- Joins a cryopump's crankcase to the cylinder above and houses the two valves that fill and empty it.
- Datum: the drive rod's axis and the underside, z = 0.
- Crankcase, 100 mm wide in y: M8 at x -30 and 46, y ±33; 5 mm dowels at (34, -43) and (-18, 43). Its 76 mm well, centred at x 8, y 0, is ringed by an O-ring 81 x 2.5 that seals on the plate's underside, in a crankcase groove 80 to 86.8 mm across.
- Cylinder flange: 140.1 mm recess, M6 on a 122 mm circle, 22.5 degrees either side of y; O-ring 63 x 2.5.
- Rod: 10 mm, bush 16 x 12, seal 4 mm high. Its 20 mm collar dips 8 mm below the top face.
- Valves at (13.5, 15) and (33.5, 15): bodies 17 then 12 mm, springs ending at z 32.
- Rocker bracket: M4 at (23.5, -3), (23.5, 26), (-14, 0).
- Supply tube: x 62, y 15, z 24, M4 25 mm apart. Relief valve: R1/8.
- Heater and leads hang at x -42, y -3 to 19.
- 28 bar; 1,200 yearly.

Putting both valves, the rod's bush and seal and the gas passages to the cylinder into one plate saves pipes and joints. It is 6061-T6, turned to a 140 mm disc that centres in the cylinder flange, then milled and black anodised.

The valve springs end at z 32. A 4 mm roof over them makes the plate 36 mm thick. The cylinder's O-ring groove, 1.9 mm deep, crosses the inlet valve's roof and leaves 2.1 mm there. Even if the whole 12 mm roof were that thin, 28 bar would stress it to only 17 MPa. The collar's recess is 9 mm deep and leaves it 1 mm free.

The M8 heads sink into 9 mm counterbores, clear of the cylinder flange and outside the O-ring. The M6 screws pass up from below, beside the crankcase: their heads clear its side by 1.4 mm, so the whole drive comes off on four screws. At 28 bar the cylinder's seal, 68.8 mm across, pushes with 10.4 kN, or 2.6 kN a screw.

The supply enters through a 7 mm port in a flat on the rim. Opposite, a notch lets the heater and leads out. Cones of 30 degrees at the steps in the valve bores lead the O-rings in uncut.

CAD program (CadQuery, mm):

```python
"""Valve plate."""

import cadquery as cq
from math import cos, radians, sin, sqrt, tan

UP = (0, 0, 1)
DOWN = (0, 0, -1)
LEFT = (-1, 0, 0)
PIPE_8, PIPE_4, PIPE_38 = 9.73, 13.16, 16.66  # R1/8, R1/4 and R3/8 pipe threads, which taper and seal on PTFE tape: drawn parallel
PITCH = {3: 0.5, 4: 0.7, 5: 0.8, 6: 1, 8: 1.25, 20: 1.5, PIPE_8: 0.907, PIPE_4: 1.337, PIPE_38: 1.337}


def polar(r, angle, z=0):
    return (r * cos(radians(angle)), r * sin(radians(angle)), z)


def grid(xs, ys, zs):
    return [(x, y, z) for x in xs for y in ys for z in zs]


PLATE_Z = 197
HEAD_Z = 233
PLATE_D = 140
DRIVE_SCREWS = [polar(61, a) for a in (67.5, 112.5, 247.5, 292.5)]
EXHAUST_X, INLET_X, VALVE_Y = 13.5, 33.5, 15
VALVE_XS = (EXHAUST_X, INLET_X)
CRANKCASE_X = 8
GROOVE_W = 3.4
GROOVE_DEPTH = 1.9
HEAD_RING = 62
PLATE_SCREWS, PLATE_SEAT = grid([CRANKCASE_X - 38, CRANKCASE_X + 38], [-33, 33], [0]), 9
PLATE_DOWELS = [(CRANKCASE_X - 26 * s, 43 * s, 0) for s in (-1, 1)]
PLATE_T, PLATE_FLAT, SUPPLY_Z, TUBE_PITCH, PLATE_NOTCH = HEAD_Z - PLATE_Z, 62, 221, 25, (-36.5, -10, 24)
VALVES, EXHAUST_NOTCH, TRANSFER = grid(VALVE_XS, [VALVE_Y], [0]), (EXHAUST_X, VALVE_Y + 11, 0), (26, 8.8)
LEAD_INS, LEAD_ANGLE = [(18, 1.5), (13, 12)], 30  # diameter and level of the cones that lead the O-rings into the valve bores
POST_X = sum(VALVE_XS) / 2
ROCKER_SCREWS = [*grid([POST_X], [-3, 26], [0]), (-14, 0, 0)]
SAFETY_ANGLE, SAFETY_LEVEL, SAFETY_R = 210, 14, 22  # port that relieves helium shut in a warming cylinder


def drill(body, d, depth, places, along=DOWN):
    """Cuts a row of equal holes."""
    for p in places:
        body = body.cut(cq.Workplane(cq.Plane(origin=p, normal=along)).circle(d / 2).extrude(depth))
    return body


def tap(body, d, depth, places, along=DOWN):
    """Cuts a row of threaded holes; a tap drill runs three pitches past its thread."""
    body = drill(body, d, depth, places, along)
    return drill(body, round(d - PITCH[d], 1), depth + 3 * PITCH[d], places, along)


def on_top(places):
    return [(p[0], p[1], PLATE_T) for p in places]


# round plate with a flat
flat_y = sqrt((PLATE_D / 2) ** 2 - PLATE_FLAT ** 2)
plate = (
    cq.Workplane("XY")
    .moveTo(PLATE_FLAT, -flat_y)
    .lineTo(PLATE_FLAT, flat_y)
    .threePointArc((-PLATE_D / 2, 0), (PLATE_FLAT, -flat_y))
    .close()
    .extrude(PLATE_T)
)

# way out for the heater and diode leads
x, y0, y1 = PLATE_NOTCH
notch = (
    cq.Workplane("XY")
    .box(PLATE_D / 2, y1 - y0, PLATE_T, centered=False)
    .edges("|Z")
    .fillet(9)
    .translate((x - PLATE_D / 2, y0, 0))
)
plate = plate.cut(notch)

# rod, and room for the displacer's collar
plate = drill(plate, 10.5, PLATE_T, [(0, 0, PLATE_T)])
plate = drill(plate, 22, 9, [(0, 0, PLATE_T)])
plate = drill(plate, 16, 16, [(0, 0, 0)], UP)

# screws and dowels
plate = drill(plate, 9, PLATE_T, on_top(PLATE_SCREWS))
plate = drill(plate, 14, PLATE_SEAT, on_top(PLATE_SCREWS))
plate = drill(plate, 6.6, PLATE_T, on_top(DRIVE_SCREWS))
plate = drill(plate, 5.03, 8, PLATE_DOWELS, UP)
plate = tap(plate, 4, 10, ROCKER_SCREWS, UP)

# inlet to cylinder, cylinder to exhaust
plate = drill(plate, 5, 28, on_top([TRANSFER]))
plate = drill(plate, 5, 4, [(EXHAUST_X, VALVE_Y, PLATE_T)])
plate = drill(plate, 8, 12, [EXHAUST_NOTCH], UP)

# valve bores
for d, depth in ((19, 1.5), (17, 12), (12, 32)):
    plate = drill(plate, d, depth, VALVES, UP)
for d, z in LEAD_INS:
    for p in grid(VALVE_XS, [VALVE_Y], [z]):
        plate = plate.cut(cq.Workplane(obj=cq.Solid.makeCone(d / 2, 0, d / 2 / tan(radians(LEAD_ANGLE)), cq.Vector(*p))))

# supply port and the screws of its tube
plate = drill(plate, 7, PLATE_FLAT - INLET_X, [(PLATE_FLAT, VALVE_Y, SUPPLY_Z - PLATE_Z)], LEFT)
plate = tap(plate, 4, 10, grid([PLATE_FLAT], [VALVE_Y - TUBE_PITCH / 2, VALVE_Y + TUBE_PITCH / 2], [SUPPLY_Z - PLATE_Z]), LEFT)

# safety port
safety_port, inward = [polar(PLATE_D / 2 + 1, SAFETY_ANGLE, SAFETY_LEVEL)], polar(-1, SAFETY_ANGLE)
plate = drill(plate, 4, PLATE_T - SAFETY_LEVEL, [polar(SAFETY_R, SAFETY_ANGLE, PLATE_T)])
plate = tap(plate, PIPE_8, 10, safety_port, inward)
plate = drill(plate, 5, PLATE_D / 2 - SAFETY_R + 4, safety_port, inward)

# face groove for the head's O-ring
groove = (
    cq.Workplane("XY", origin=(0, 0, PLATE_T))
    .circle(HEAD_RING / 2 + GROOVE_W)
    .circle(HEAD_RING / 2)
    .extrude(-GROOVE_DEPTH)
)
plate = plate.cut(groove)

result = plate
```
